- The part lets a tiny, steady flow of helium out of a small reservoir, so that a leak detector can check its own reading.
- Flow wanted: about 1e-8 Pa m³/s at room temperature; each one is calibrated afterwards.
- Datum: the sealing face of the reservoir's flange, z into the reservoir.
- A socket of 6.2 mm bore runs from z 0 to 7.5 mm. Beyond it the reservoir is 25 mm wide up to z 63.
- Helium at 4 bar outside the part, high vacuum inside, for years.
- The reservoir holds 27 cm³ and should lose only a few per cent a year.
- 600 a year.

A pinhole of this flow would clog, so I let the helium seep through a solid wall. Quartz glass passes helium and holds back nearly everything else.

The thimble is a 6 mm tube with a 0.5 mm wall, closed round in the flame and 23 mm long. Its open end goes into the socket, 1 mm in from the face, so 6.5 mm are held and 16.5 mm stand in helium. I estimate that this area gives the flow wanted; calibration settles the true figure.

At 1e-8 Pa m³/s a year takes 0.32 Pa m³ from a stock of 4e5 × 27e-6 = 10.8 Pa m³, or 3%.

Pressure acts from outside, which suits glass: 0.4 × 3 / 0.5 = 2.4 MPa of compression. The round end has the same wall as the tube, with no flat to bend.

The model, in FreeCAD:

```python
"""Leak thimble. Its open end stands at z 0 here, which is 1 mm in from the flange's sealing face; z runs into the reservoir."""

import FreeCAD as App
import Part
from FreeCAD import Vector

THIMBLE = (6, 0.5, 23)
Z = Vector(0, 0, 1)
ORIGIN = Vector(0, 0, 0)


def domed(r, z1):
    """A rod from the origin up to z1, with a half ball on its end."""
    rod = Part.makeCylinder(r, z1, ORIGIN, Z)
    dome = Part.makeSphere(r, Vector(0, 0, z1), Z, 0, 90, 360)
    return rod.fuse(dome).removeSplitter()


d, wall, length = THIMBLE
outer = domed(d / 2, length - d / 2)
inner = domed(d / 2 - wall, length - d / 2)

result = outer.cut(inner)
Part.show(result)
```
